- A raised cover on top of a drone's nose. It makes room for a satellite receiver, 20 x 20 x 8 mm, that hangs under a removable lid.
- Datum: x aft from the side rotors' axis, z up from the ground, in mm.
- The hood below has its crown at z = 339 at x = -480 and z = 336 at x = -400. It falls to about z = 332 and 328 at 74 and 70 from the centreline. The cover is bonded to it. On the centreline the hood begins at about x = -512. It has an opening for the receiver, 24 x 24 about the receiver's centre, since the receiver reaches down to z = 336.
- The receiver's centre is at x = -490, its top at z = 344.
- The lid lies on z = 345 and has M2 screws on the centreline at x = -519.5 and -464.
- Ahead of the hood a moving ring carries an upright arm, 3 thick, on the centreline. Its top is at z = 334.5 at x = -512 and rises to 336 at x = -529.
- Rain, sun and rotor wash; 12 needed yearly.

The receiver's top stands 5 mm above the hood's crown, so the cover has to rise there and run out smoothly into a curved surface. I sinter it in PA12: the shape is free-form, and the material lets the receiver's signal through.

It is a hollow shield, blunt in front and pointed aft, with walls of 1 to 1.5 mm. Its underside follows the hood with 0.2 mm for glue. A shape that runs out into a surface would end in a feather edge, so I trim the outline where the cover is still a wall thick.

The front overhangs the hood to carry the forward lid screw. Its underside is cut off flat at z = 338, which leaves about 2 mm over the moving arm. That is tight, and I check it at assembly.

The overhang alone does not keep the rain out: it has no floor, and between its front wall and the hood's edge a gap of about 15 mm leads in toward the receiver and the hood's opening. So I put a frame of soft closed-cell foam round that opening, 24 x 24 inside, 4 wide and 7 thick. It is stuck to the hood through the opening in the cover's top, and its two aft corners are tucked under the cover's roof. From the hood to the lid's underside is 344 - 339 = 5 mm, so the lid squeezes the foam by about 2 mm and shuts off the receiver all round. The hollow outside the frame still gets wet, but holds nothing that water harms.

An oval opening in the top lets the receiver through. At each end of it a 6.4 mm boss takes a threaded insert, level with the lid's seat.

CAD program (CadQuery, mm):

```python
"""Top fairing."""

import math
import cadquery as cq

BOND = 0.2  # glue line, and the play under a cover
FAR = 400  # past any skin
HULL = [(-728, 184, 330, 16, 24, 194, 100, 316, 70, 328),
        (-700, 164, 332, 24, 35, 192, 104, 316, 70, 329),
        (-590, 130, 336, 35, 48, 178, 114, 316, 74, 331),
        (-480, 102, 339, 45, 62, 164, 118, 314, 76, 333),
        (-400, 80, 336, 53, 87, 134, 119, 305, 72, 329),
        (-300, 56, 329, 60, 108, 108, 119, 290, 66, 324),
        (-190, 35, 320, 62, 114, 93, 119, 271, 62, 314),
        (-80, 17, 303, 62, 115, 80, 119, 247, 60, 297),
        (30, 7, 283, 62, 114, 70, 119, 213, 58, 277),
        (120, 6, 263, 60, 109, 58, 117, 166, 54, 258),
        (190, 6, 241, 58, 98, 42, 106, 152, 46, 236),
        (250, 7, 215, 53, 80, 28, 85, 150, 35, 211),
        (300, 9, 190, 44, 57, 19, 60, 152, 25, 188),
        (338, 11, 171, 29, 34, 19, 35, 153, 21, 170),
        (350, 15, 163, 21, 24, 21, 24, 153, 18, 162)]
HULL_STATIONS = [-728, -712, -690, -660, -620, -575, -530, -485, -440, -395, -350, -305, -260, -210, -160, -110, -60, -10, 35, 80, 120, 158, 192, 224, 254, 281, 304, 322,
                 336, 345, 350]
HULL_BLENDS = (0.35, 0.3, 0.14, 0.3, 0.35)  # the share of each flat that runs out into a corner
RAKE, RAKE_FROM, RAKE_Z = 0.13, 190, 160  # the blunt end leans in toward the belly
FAIRING = [(321.5, -528, -305, 94), (335.5, -529, -355, 72), (341.5, -528, -420, 52), (345, -524, -454, 34)]  # z, from x, to x, half width
FAIRING_EDGE = [(-535, 0), (-535, 30), (-518, 55), (-492, 72), (-463, 81), (-434, 88), (-408, 79), (-387, 63), (-366, 44), (-351, 19), (-351, 0)]  # where it ends, a wall thick
FAIRING_EAVE = 338  # underside of its overhang, which has no floor: a foam frame on the hood keeps rain from the receiver
LID_SCREWS = (-519.5, -464)
INSERT_D = 3
INSERT_TOP = -0.95


def block(x0, x1, y0, y1, z0, z1):
    return cq.Workplane().box(x1 - x0, y1 - y0, z1 - z0, centered=False).translate((x0, y0, z0))


def curve(points):
    """The smooth curve that a row of control points shapes."""
    points = [cq.Vector(p) for p in points]
    spans = len(points) - 3

    def knot(k):
        return min(max(k, 0), spans)

    def blend(p, q, start, end, k):
        return p + (q - p) * ((k - knot(start)) / (knot(end) - knot(start)))

    through = []
    for k in range(spans + 1):
        a = blend(points[k], points[k + 1], k - 2, k + 1, k)
        b = blend(points[k + 1], points[k + 2], k - 1, k + 2, k)
        through.append(blend(a, b, k - 1, k + 1, k))
    tangents = [(points[1] - points[0]) * 3, (points[-1] - points[-2]) * 3]
    return cq.Edge.makeSpline(through, tangents=tangents, parameters=[float(k) for k in range(spans + 1)], scale=False)


def closed(edge):
    """A curve and the straight line between its ends."""
    return cq.Wire.assembleEdges([edge, cq.Edge.makeLine(edge.endPoint(), edge.startPoint())])


def moved_in(points, depth, normal):
    """Control points of a section, moved to the left by depth (one for all, or one each)."""
    out = []
    for k, p in enumerate(points):
        a, b = ((points[i + 1] - points[i]).normalized() for i in (max(k - 1, 0), min(k, len(points) - 2)))
        along = (a + b).normalized()
        out.append(p + normal.cross(along) * ((depth[k] if isinstance(depth, list) else depth) / max(a.dot(along), 0.88)))
    return out


def between(rows, x):
    """The row at x, on curves through the given rows that never overshoot them."""
    k = max(0, min(len(rows) - 2, sum(r[0] <= x for r in rows) - 1))
    step = rows[k + 1][0] - rows[k][0]
    t = (x - rows[k][0]) / step

    def slope(i, j):
        p, q = ((rows[n + 1][j] - rows[n][j]) / (rows[n + 1][0] - rows[n][0]) for n in (max(i - 1, 0), min(i, len(rows) - 2)))
        return step * 2 * p * q / (p + q) if p * q > 0 else 0

    return [(1 - t) ** 2 * ((1 + 2 * t) * rows[k][j] + t * slope(k, j)) + t * t * ((3 - 2 * t) * rows[k + 1][j] + (t - 1) * slope(k + 1, j)) for j in range(1, len(rows[0]))]


def hull_points(x):
    belly, top, belly_y, chine_y, chine_z, shoulder_y, shoulder_z, top_y, top_z = between(HULL, x)
    corners = [cq.Vector(x, *p) for p in ((0, belly), (belly_y, belly), (chine_y, chine_z), (shoulder_y, shoulder_z), (top_y, top_z), (0, top))]
    points = [cq.Vector(x, -4, belly)]
    for a, b, share in zip(corners, corners[1:], HULL_BLENDS):
        points += [a + (b - a) * share, b + (a - b) * share, b]
    return [*points[:-2], cq.Vector(x, points[-2].y, top), cq.Vector(x, -4, top)]


def raked(p):
    return p + cq.Vector(RAKE * max(0, (p.x - RAKE_FROM) / (HULL[-1][0] - RAKE_FROM)) ** 2 * (p.z - RAKE_Z), 0, 0)


def hull_section(x, depth):
    """The right half of the section at x, from belly to top, depth under the skin."""
    points, way = hull_points(x), cq.Vector(1, 0, 0)
    inward = [(q - p).normalized() for p, q in zip(points, moved_in(points, 1, way))]
    slopes = [(raked(a) - raked(b)).dot(n) / (raked(a) - raked(b)).x for a, b, n in zip(hull_points(x + 1), hull_points(x - 1), inward)]
    return curve([raked(p) for p in moved_in(points, [depth * math.hypot(1, s) for s in slopes], way)])


def hull(depth=0):
    """The right half of the fuselage as a solid, depth under the skin."""
    stations = (HULL_STATIONS[0] + depth, *HULL_STATIONS[1:-1], HULL_STATIONS[-1] - 1.35 * depth)
    return cq.Workplane(obj=cq.Solid.makeLoft([closed(hull_section(x, depth)) for x in stations]))


def fairing_plan(z, start, end, half, depth=0):
    """A shield: blunt toward the ring, pointed aft."""
    start, end, half = start + depth, end - 2 * depth, half - depth
    x = lambda share: start + (end - start) * share
    side = [(x(0), 0), (x(0), 0.6 * half), (x(0.1), half), (x(0.5), 1.08 * half), (x(0.85), 0.62 * half), (x(1), 0.2 * half), (x(1), 0)]
    return cq.Wire.assembleEdges([curve([(u, way * v, z) for u, v in side]) for way in (1, -1)])


top = FAIRING[-1][0]
outside = cq.Workplane(obj=cq.Solid.makeLoft([fairing_plan(*row) for row in FAIRING]))
inside = cq.Workplane(obj=cq.Solid.makeLoft([fairing_plan(row[0] - 1, *row[1:], depth=1.2) for row in FAIRING]))
outline = cq.Workplane().add(closed(curve(FAIRING_EDGE))).toPending().extrude(FAR)
opening = cq.Workplane().add(fairing_plan(top - 3, *FAIRING[-1][1:], depth=8)).toPending().extrude(FAR)

fairing = (
    outside.cut(inside)
    .intersect(outline)
    .cut(hull(-BOND).cut(block(-FAR - 400, -505, -10, FAR, 0, FAR)))
    .cut(block(-FAR - 200, -500, -1, FAR, 0, FAIRING_EAVE))
    .cut(opening)
    .mirror("XZ", union=True)  # both sides of a piece that crosses the centreline
)

lid_seats = [(x, 0) for x in LID_SCREWS]
bosses = cq.Workplane(origin=(0, 0, top)).pushPoints(lid_seats).circle(6.4 / 2).extrude(-5)
screw_pilots = cq.Workplane(origin=(0, 0, top - INSERT_TOP + 1)).pushPoints(lid_seats).circle(INSERT_D / 2).extrude(-11)

result = fairing.union(bosses).cut(screw_pilots)
```
